Needed: the outermost layer of a tractor's rear wheel, which holds the whole stack together. Pupils assemble the wheel from its inner side, and a kit has sixteen of these joints, so loose small parts are unwelcome.

Eight M3 screws arrive from inside, evenly spaced on a 54.5 mm circle, and stand 17 mm out of the toothed disc that this piece lies on. That disc has a 43.5 mm opening, through which the hub's centre screw must stay reachable. Its tooth roots begin at 51 mm radius; keep inside them.

When a hand squeezes the wheel's rim, the screws on the far side pull with about 21 N in all. The piece is in full view. Indoor use; 400 a year.

The ring itself serves as the nut. Its eight holes are drilled at 2.4 mm, so the M3 screws press their own thread into 7 mm of plywood. That saves sixteen nuts a kit, and 21 N shared by several screws is a light pull. The price is wear: the thread loosens if the wheel is rebuilt often.

The screws need wood around them and the rest of the ring does not, so both edges are wavy. At a screw the ring runs from 19.3 to 34.5 mm radius, which leaves at least 6 mm of wood beside the hole. Between screws it narrows to about 8 mm. All the curves are arcs that meet smoothly, and a laser follows them at no extra effort.

The opening is 38.5 mm across at its narrowest, ample for a screwdriver. Screws that stand 17 mm out of the toothed disc end 10 mm proud of this ring, eight bare steel ends where a hand takes hold of the wheel. Before the kit is made, the designer of the wheel's screws must therefore make them 10 mm shorter, M3x35: in 7 mm sheet they then stand 7 mm out of the toothed disc, fill the ring's thread and end flush. In 6.4 mm sheet the five layers make only 32 mm, and the same screws would still stand 3 mm proud. So a batch under 6.7 mm takes M3x30, which ends inside the ring with over 3 mm of its length in the wood. From 6.7 mm up, M3x35 stands at most 1.5 mm proud, and at 7.4 mm it still reaches 5.4 mm into the ring. The ring's holes go right through, so it takes either length.

The part in CadQuery (millimetres):

```python
"""Lobed ring."""

from math import cos, radians, sin, sqrt
import cadquery as cq

SHEET = 7  # set to each batch's measured thickness, 6.4 to 7.4
M3_PILOT = 2.4
WHEEL_SCREWS = 8  # M3x35, or M3x30 in sheet under 6.7
WHEEL_PCD = 54.5
LOBE_R, LOBE_VALLEY_R, BUMP_R, BUMP_VALLEY_R = 7.2, 16, 8, 6


def polar(r, angle):
    return r * cos(radians(angle)), r * sin(radians(angle))


def wavy(lobe_r, valley_r, way):
    """Arcs about the wheel screws, joined by tangent valleys: outside them (way 1) or inside them (way -1)."""
    half, screw_r, reach = 180 / WHEEL_SCREWS, WHEEL_PCD / 2, lobe_r + valley_r
    ahead, aside = polar(screw_r, half)
    valley_at = ahead + way * sqrt(reach**2 - aside**2)

    def touch(angle, side):
        screw, valley = cq.Vector(polar(screw_r, angle)), cq.Vector(polar(valley_at, angle + side * half))
        return screw + (valley - screw) * (lobe_r / reach)

    start = touch(0, -1)
    sketch = cq.Workplane("XY").moveTo(start.x, start.y)
    for angle in (2 * half * k for k in range(WHEEL_SCREWS)):
        sketch = sketch.threePointArc(polar(screw_r + way * lobe_r, angle), touch(angle, 1))
        sketch = sketch.threePointArc(polar(valley_at - way * valley_r, angle + half), touch(angle + 2 * half, -1))
    return sketch.close()


result = (
    wavy(LOBE_R, LOBE_VALLEY_R, 1)
    .extrude(SHEET)
    .cut(wavy(BUMP_R, BUMP_VALLEY_R, -1).extrude(SHEET))
    .faces(">Z")
    .workplane(origin=(0, 0, 0))
    .polarArray(WHEEL_PCD / 2, 0, 360, WHEEL_SCREWS)
    .hole(M3_PILOT)
)
```
